The gear guard of our mixing mill has an inspection opening in its flat face, 140 mm wide and 200 high with 10 mm corners. Design what closes it.

From the opening's centre, M6 nuts are fixed in the sheet at 82 to each side and 112 up and down. Holes for the water unions begin 111 to each side. A bracket starts 142 above, and the sheet ends 147 below.

Slow gears run 23 mm behind the face and throw off some grease, which must stay inside. Nobody should get at the gears without a tool, though a fitter opens this at each service. One per mill, 60 a year.

A plain plate is enough, as nothing but stray grease loads it. I cut it by laser from 2 mm DC01 and powder coat it. It lies on the outside of the guard, so it can't fall into the gears when the last screw comes out.

It measures 188 x 248 mm and laps the opening by 24 on every side. The screws sit in the middle of that lap, 12 mm from the opening and 12 from the edge, and the lap catches the grease without a seal. The plate keeps 17 mm away from the union holes and 18 from the bracket, so it comes off without touching either.

Four 6.6 mm holes take M6 screws, which means a tool is needed. Hinges or a latch would open faster, but they'd let a hand in as easily. The corners are rounded to 5 mm, since fitters handle the plate with greasy fingers.

The part in CadQuery (millimetres):

```python
"""Inspection cover."""

import cadquery as cq

GEAR_HATCH = (140, 200)
HATCH_LAP = 24
SHEET = 2
CLEAR = {4: 4.5, 5: 5.5, 6: 6.6, 8: 9, 10: 11, 12: 13.5, 16: 17.5, 20: 22}


def hatch_cover_blank(opening):
    width, height = [side + 2 * HATCH_LAP for side in opening]
    return (
        cq.Workplane("XY")
        .box(width, height, SHEET, centered=(True, True, False))
        .edges("|Z")
        .fillet(5)
        .faces(">Z")
        .workplane(origin=(0, 0, SHEET))
        .rarray(opening[0] + HATCH_LAP, opening[1] + HATCH_LAP, 2, 2)
        .hole(CLEAR[6])
    )


result = hatch_cover_blank(GEAR_HATCH)
```
